This part holds two ball sockets on the sides of an empty drinks carton, which is the body of a toy robot. The carton is 95 x 70 mm in plan with 2.5 mm corner radii and 0.5 mm board.

Take the carton's vertical axis as datum. In the middle of each 70 mm side, a socket piece lies against the board with a plate 66 mm long (level), 20 mm high and 1.7 mm thick, corners R4. Its socket, 16 mm across with a 7.6 mm slot through it, has to pass outward through your part by hand. Behind the socket is an oval collar, 16.4 mm level by 14.4 mm high. Limbs swing past 55 mm from the datum, so stay inside that.

The body, up to 1.3 N, hangs on this part. A child fits and removes it without tools, and it must not mark the carton. We need 40,000 a year. Moulds can have four slides.

It has to grip smooth board without cutting it and let a 16 mm socket through, so it is a closed loop of TPE, Shore 70 A, injection moulded. The inside is 93 x 68 mm, 2 % short of the carton's girth. On a band 23 x 2.3 mm that gives about 6 N of tension. Round the loop this presses with 2π × 6 = 38 N, ample for 1.3 N.

A pocket in each side takes the plate flush, so the band lies flat on the board. The button hole is an oval of 16 x 14 mm, about 47 mm round. The slotted socket is about 50 mm round, so it passes with some 5 % of stretch, helped by a lead-in on the inside. A 3.3 mm boss makes up for the hole: about 53 mm² remain at its middle, as much as in the plain band.

Front and rear each have two oval holes, 55 mm apart, in 0.8 mm pads. The mould parts at mid-width, four slides form the holes, and the loop stretches off the core.

The model, in FreeCAD:

```python
"""Strap. A closed loop of Shore 70 A, drawn as moulded: shorter than the carton's girth. Its rear repeats its front."""

import math

import FreeCAD as App
import Part
from FreeCAD import Vector

CARTON_W = 95
CARTON_D = 70
CORNER_R = 2.5
PLATE_L, PLATE_W, PLATE_T, PLATE_R = 66, 20, 1.7, 4  # it lies under the strap and reaches the carton's stiff corners
STRAP_W, STRAP_T, STRAP_EDGE_R, STRAP_DRAFT = 23, 2.3, 0.6, 1
HOLE_L, HOLE_H, HOLE_PITCH = 11, 6.5, 55
PAD_H, PAD_TOP, PAD_FOOT = 0.8, 16, 26
BOSS_H, BOSS_W, BOSS_BLEND = 3.3, 13, 4
STRAP_GRIP = 1  # short all round the carton: 2 % of stretch, about 6 N of tension
BUTTON_L = 16
BUTTON_H = 14
BUTTON_LEAD = 0.8
STRAP_IN = (CARTON_W - 2 * STRAP_GRIP, CARTON_D - 2 * STRAP_GRIP)
POCKET_X = STRAP_IN[0] / 2 + PLATE_T


def ellipse(centre, major, minor):
    """A closed wire; major and minor are the half axes as vectors."""
    return Part.Wire(Part.Ellipse(centre + major, centre + minor, centre).toShape())


def button_hole():
    """The hole in the strap's right boss, with its lead-in on the inside."""
    rims = []
    for depth, wider in ((0, BUTTON_LEAD / 2), (BUTTON_LEAD, 0)):
        rims.append(ellipse(Vector(POCKET_X + depth, 0, 0),
                            Vector(0, BUTTON_L / 2 + wider, 0),
                            Vector(0, 0, BUTTON_H / 2 + wider)))
    lead = Part.makeLoft(rims, True, True)
    return lead.fuse(Part.Face(rims[-1]).extrude(Vector(STRAP_T + BOSS_H, 0, 0)))


def outline(arcs, inset, z):
    """A closed wire of arcs joined by tangent lines, moved inwards by inset.

    Each arc is (centre x, centre y, radius, first angle, last angle). The angles are
    those of the outward normal, and a hollow arc has a negative radius.
    """
    edges = []
    first = last = None
    for cx, cy, r, a, b in arcs:
        p, q, s = [Vector(cx + (r - inset) * math.cos(t), cy + (r - inset) * math.sin(t), z)
                   for t in (a, (a + b) / 2, b)]
        if last is None:
            first = p
        elif (p - last).Length > 1e-6:
            edges.append(Part.LineSegment(last, p).toShape())
        edges.append(Part.Arc(p, q, s).toShape())
        last = s
    edges.append(Part.LineSegment(last, first).toShape())
    return Part.Wire(edges)


def drafted(arcs, draft):
    """A solid of the strap's width, widest at mid-height if draft is positive."""
    inset = STRAP_W / 2 * math.tan(math.radians(draft))
    sections = [outline(arcs, inset, -STRAP_W / 2), outline(arcs, 0, 0), outline(arcs, inset, STRAP_W / 2)]
    return Part.makeLoft(sections, True, True)


def half_turn(arcs):
    return [(-cx, -cy, r, a + math.pi, b + math.pi) for cx, cy, r, a, b in arcs]


x, y = POCKET_X + STRAP_T, STRAP_IN[1] / 2 + STRAP_T
up = math.pi / 2

# Right boss, blended into the side
boss_r = ((BOSS_W / 2) ** 2 + BOSS_H ** 2) / (2 * BOSS_H)
boss_x = x + BOSS_H - boss_r
blend_x = x + BOSS_BLEND
blend_y = math.sqrt((boss_r + BOSS_BLEND) ** 2 - (blend_x - boss_x) ** 2)
lean = math.atan2(blend_y, blend_x - boss_x)
boss = [
    (blend_x, -blend_y, -BOSS_BLEND, 0, -lean),
    (boss_x, 0, boss_r, -lean, lean),
    (blend_x, blend_y, -BOSS_BLEND, lean, 0),
]

# Two pads on one long side, their corners rounded with PAD_TOP
slope = math.atan2(PAD_H, (PAD_FOOT - PAD_TOP) / 2)
tangent = PAD_TOP * math.tan(slope / 2)
pads = []
for px in (HOLE_PITCH / 2, -HOLE_PITCH / 2):
    pads += [
        (px + PAD_FOOT / 2 + tangent, y + PAD_TOP, -PAD_TOP, up, up - slope),
        (px + PAD_TOP / 2 - tangent, y + PAD_H - PAD_TOP, PAD_TOP, up - slope, up),
        (px - PAD_TOP / 2 + tangent, y + PAD_H - PAD_TOP, PAD_TOP, up, up + slope),
        (px - PAD_FOOT / 2 - tangent, y + PAD_TOP, -PAD_TOP, up + slope, up),
    ]

outer_r = CORNER_R + STRAP_T
outer = boss + [(x - outer_r, y - outer_r, outer_r, 0, up)] + pads + [(outer_r - x, y - outer_r, outer_r, up, 2 * up)]
inner_r = CORNER_R - STRAP_GRIP
inner_x, inner_y = STRAP_IN[0] / 2 - inner_r, STRAP_IN[1] / 2 - inner_r
inner = [(inner_x, inner_y, inner_r, 0, up), (-inner_x, inner_y, inner_r, up, 2 * up)]

strap = drafted(outer + half_turn(outer), STRAP_DRAFT).cut(drafted(inner + half_turn(inner), -STRAP_DRAFT))
strap = strap.makeFillet(STRAP_EDGE_R, [e for e in strap.Edges if abs(abs(e.CenterOfMass.z) - STRAP_W / 2) < 1e-3])

for px in (-HOLE_PITCH / 2, HOLE_PITCH / 2):
    hole = ellipse(Vector(px, -CARTON_D, 0), Vector(HOLE_L / 2, 0, 0), Vector(0, 0, HOLE_H / 2))
    strap = strap.cut(Part.Face(hole).extrude(Vector(0, 2 * CARTON_D, 0)))

# A pocket in each side takes a joint's plate, flush with the inside
pocket = Part.makeBox(2 * POCKET_X, PLATE_L, PLATE_W, Vector(-POCKET_X, -PLATE_L / 2, -PLATE_W / 2))
pocket = pocket.makeFillet(PLATE_R, [e for e in pocket.Edges if e.BoundBox.XLength > POCKET_X])
strap = strap.cut(pocket)

for angle in (0, 180):
    strap = strap.cut(button_hole().rotated(Vector(0, 0, 0), Vector(0, 0, 1), angle))

result = strap
Part.show(result)
```
